Under a rolling toy robot, one part closes the skirt and ties the drive to the body. From the centre at floor level, y to the rear, the skirt's inside reaches 54.5 mm each side, 55.5 ahead and 46.5 behind, with seats 13.05 high and 2.2 mm screws at (±21.5, -52) and (±13, 43); a gearbox with its underside at 28.7 is held down by 2.6 x 8 mm tapping screws at (±28.5, -19) and rests at (0, 8.5), and below it a wheel case 41.2 mm across turns about (0, -19), its 46 mm collar 14.2 high. Two free wheels, 24 mm across and 4.4 wide, run at (±38.5, 26) on a 2 x 90 mm axle, which ribs of the body hold down from above; with a child leaning on the robot the gearbox pulls up with 32 N, a forward tilt over the drive wheels at y = -19 must be caught within 8 degrees, and 100,000 are needed yearly.

A 1.5 mm ABS plate, its top 13 mm high, fits the skirt with a 0.25 mm gap. Alone it would bend under the drive, so two ribs run fore and aft through the gearbox's screw posts, 10.5 mm high and 1.2 thick. The front seat of each side takes 16 x 62/95 = 10.4 N; at 33 mm that is about 345 N·mm, or 16 MPa in the rib alone.

The plate's hole is 43.2 mm wide: the case turns freely, yet its 46 mm collar can't drop through. A ring round the case reaches down to 4 mm.

Two stubs at (±37, -47.5) end 3.5 mm above the floor. They touch after atan(3.5/28.5) = 7 degrees of tilt.

The axle lies in a channel open at the top, so the free wheels drop in without tools. The posts are cored from below to avoid sinks, and everything leaves the mould along one line.

CAD program (build123d, mm):

```python
"""Sole. The plate that closes the skirt and carries the gearbox and the idlers."""

from math import radians, tan
from build123d import *

SEAM_FRONT = Location(Plane.XZ)
SEAM_REAR = Location(Plane(origin=(0, 0, 0), x_dir=(-1, 0, 0), z_dir=(0, 1, 0)))
WALL = 1.5
DRAFT = 1.5
RIB_DRAFT = 0.6
COVE, RIB_COVE = 0.7, 0.5  # inside corners between walls, and at the roots of ribs and posts
SKIRT_HALF = 56
TOE_REACH, HEEL_REACH = 57, 48  # 105 deep in all
TOE_X = 21.5
SCREW_LENGTH = 8
PILOT = 2.1
BOSS = 5.4
SMALL_CLEAR = 2.5
SOLE_LOW, SOLE_TOP, SOLE_GAP = 11.5, 13, 0.25
SOLE_SCREWS = ((TOE_X, 52), (13, 43))  # x and depth, in front and behind
GUARD_R, GUARD_LOW, STUB_AT, STUB_D, STUB_LOW = 25.4, 4, (37, -47.5), 4.2, 3.5
IDLER_X = 38.5
IDLER_Y = 26
IDLER_D = 24
IDLER_WIDE = 4.4
IDLER_AXLE = 90
CHANNEL_HALF = 2.4
SOLE_RIB_FROM = -50
SOLE_RIB_HIGH = 10.5
TURRET_Y = -19
SHAFT_D = 2
RUNNING_PLAY = 0.15
RUNNING_BORE = SHAFT_D + RUNNING_PLAY
GATE_ROOM = 0.5
TURRET_R = 20.6
CASE_LOW = 28.7
CASE_FOOT_X = 28.5
CASE_REST = (0, 27.5)


def arch(y, x0, x1, high, full, lean):
    """A section over the seam, drafted at its feet. full: 2 is half an ellipse, 4 nearly square."""
    k, mid = (8 * 2 ** (-1 / full) - 4) / 3, (x0 + x1) / 2
    half, slope = (x1 - x0) / 2, k * high * tan(radians(DRAFT))
    poles = [(-half, 0), (slope - half, k * high), (-k * half, high), (k * half, high), (half - slope, k * high), (half, 0)]
    return Edge.make_bspline([(mid + x, y + lean * z, z) for x, z in poles], [0, 0, 0, 0, 1, 1, 2, 2, 2, 2], 3)


def both(*shapes):
    return [*shapes, *(shape.mirror(Plane.YZ) for shape in shapes)]


def pairs(*points):
    return [(way * x, *rest) for x, *rest in points for way in (1, -1)]


def level(edges, z):
    """The edges that lie flat at height z."""
    return edges.filter_by(lambda edge: all(abs((edge @ t).Z - z) < 1e-3 for t in (0, 0.5, 1)))


def inside_corners(part):
    """The edges at which two faces of a part meet in a notch."""
    faces = {}
    for face in part.faces():
        for edge in face.edges():
            faces.setdefault(edge, []).append(face)
    corners = ShapeList()
    for edge, pair in faces.items():
        a, b = (face.normal_at(edge @ 0.5) for face in (pair[0], pair[-1]))
        if a.dot(b) < 0.7 and part.is_inside(edge @ 0.5 + (a - b) * 0.03):
            corners.append(edge)
    return corners


def post(x, y, tip, root, d, lean=RIB_DRAFT):
    """A round post or hole, d across at its tip and wider toward its root."""
    plane, high = Plane((x, y, tip), z_dir=(0, 0, root - tip)), abs(root - tip)
    return Solid.make_cone(d / 2, d / 2 + high * tan(radians(lean)), high, plane) if lean else Solid.make_cylinder(d / 2, high, plane)


def pin(x, y, start, end, d):
    return post(x, y, start, end, d, 0)


def rib(x0, x1, y0, y1, tip, root, corner=0.0, lean=RIB_DRAFT):
    """A rib or pocket of these sizes at its tip, and wider toward its root."""
    plane = Plane(((x0 + x1) / 2, (y0 + y1) / 2, tip), x_dir=(1, 0, 0), z_dir=(0, 0, tip - root))
    with BuildPart() as part:
        with BuildSketch(plane) as plan:
            Rectangle(abs(x1 - x0), abs(y1 - y0))
            if corner:
                fillet(plan.vertices(), corner)
        extrude(amount=-abs(root - tip))
        if lean:
            draft(part.faces().filter_by(Axis.Z, reverse=True), plane, lean)
    return part.part


def pilot(x, y, mouth, end, d):
    """The drafted hole for a tapping screw; it has the diameter d where the thread grips."""
    return post(x, y, end, mouth, d - 2 * (abs(end - mouth) - 3) * tan(radians(RIB_DRAFT)))


def skirt_row(rear):
    """From, to, depth and fullness of the skirt: one arch behind, one for each foot in front."""
    return (-SKIRT_HALF, SKIRT_HALF, HEEL_REACH, 3.3) if rear else (2 * TOE_X - SKIRT_HALF, SKIRT_HALF, TOE_REACH, 2.3)


def sole_plan():
    """The inside of the skirt, less a gap."""
    less, faces = WALL + SOLE_GAP, []
    for rear, seam in enumerate((SEAM_FRONT, SEAM_REAR)):
        x0, x1, reach, full = skirt_row(rear)
        edge = arch(0, x0 + less, x1 - less, reach - less, full, 0)
        face = seam * Face(Wire([edge, Edge.make_line(edge @ 0, edge @ 1)]))
        faces += [face] if rear else both(face)
    return faces


SOLE_HOLES = [(x, way * y) for way, point in zip((-1, 1), SOLE_SCREWS) for x, y in pairs(point)]
CASE_FEET = pairs((CASE_FOOT_X, 0))
SOLE_POSTS = [(x, TURRET_Y + y) for x, y in (*CASE_FEET, CASE_REST)]


def sole_pockets():
    """The hollows of the stubs, and the channel for the idlers' axle."""
    return [*(post(x, y, STUB_LOW + 1.3, SOLE_TOP, STUB_D - 2.4, 1) for x, y in pairs(STUB_AT)),
            rib(-IDLER_AXLE / 2 - 0.2, IDLER_AXLE / 2 + 0.2, IDLER_Y - RUNNING_BORE / 2, IDLER_Y + RUNNING_BORE / 2, (IDLER_D - SHAFT_D) / 2, SOLE_TOP, lean=0)]


def post_hollows():
    """The gearbox's posts are cored out from below."""
    return [post(x, y, CASE_LOW - SCREW_LENGTH - 1.3, SOLE_LOW - COVE, 2.6, 1) for x, y in SOLE_POSTS]


axle = IDLER_D / 2
with BuildPart() as sole:
    # The plate with the guard round the turret, cut to the skirt's outline
    add(pin(0, 0, SOLE_LOW, SOLE_TOP, 3 * SKIRT_HALF))
    add(post(0, TURRET_Y, GUARD_LOW, SOLE_LOW, 2 * GUARD_R, 1) - post(0, TURRET_Y, SOLE_LOW, 0, 2 * (GUARD_R - WALL), 1))
    fillet(inside_corners(sole.part), COVE)
    with BuildSketch():
        add(sole_plan())
        with Locations((0, TURRET_Y)):
            Circle(TURRET_R + 1, mode=Mode.SUBTRACT)
        with Locations(SOLE_HOLES):
            Circle(SMALL_CLEAR / 2, mode=Mode.SUBTRACT)
    extrude(amount=SOLE_TOP + 1, mode=Mode.INTERSECT)
    # A flat at the heel takes the gate
    split(bisect_by=Plane((0, HEEL_REACH - WALL - SOLE_GAP - GATE_ROOM, 0), z_dir=(0, -1, 0)))
    # The stubs on which the robot still stands when a slope tips it forward or over a toe
    add([post(x, y, STUB_LOW, SOLE_LOW, STUB_D, 1) for x, y in pairs(STUB_AT)])
    # A channel for the idlers' axle, and a slot for each idler; the channel ends short of the gate's vestige on either side
    add(rib(-IDLER_AXLE / 2 - 1.6, IDLER_AXLE / 2 + 1.6, IDLER_Y - CHANNEL_HALF, IDLER_Y + CHANNEL_HALF, axle - CHANNEL_HALF, SOLE_LOW, 1))
    add(sole_pockets(), mode=Mode.SUBTRACT)
    with Locations([(x, y, axle) for x, y in pairs((IDLER_X, IDLER_Y))]):
        Box(IDLER_WIDE + 0.6, IDLER_D + 1.2, 8, mode=Mode.SUBTRACT)
        Box(IDLER_WIDE + 0.6 + 2 * GATE_ROOM, 2 * CHANNEL_HALF + 0.2, 8, mode=Mode.SUBTRACT)
    # Posts for the gearbox: two on ribs that run from the toes back to the axle's channel, and one on the plate alone
    add(both(rib(CASE_FOOT_X - 0.6, CASE_FOOT_X + 0.6, SOLE_RIB_FROM, IDLER_Y - 2, SOLE_TOP + SOLE_RIB_HIGH, SOLE_TOP)))
    add([post(x, y, CASE_LOW, SOLE_TOP, BOSS, 1) for x, y in SOLE_POSTS])
    fillet(level(inside_corners(sole.part), SOLE_TOP), RIB_COVE)
    add([*(pilot(x, y, CASE_LOW, CASE_LOW - SCREW_LENGTH, PILOT) for x, y in SOLE_POSTS), *post_hollows()], mode=Mode.SUBTRACT)

result = sole.part
```
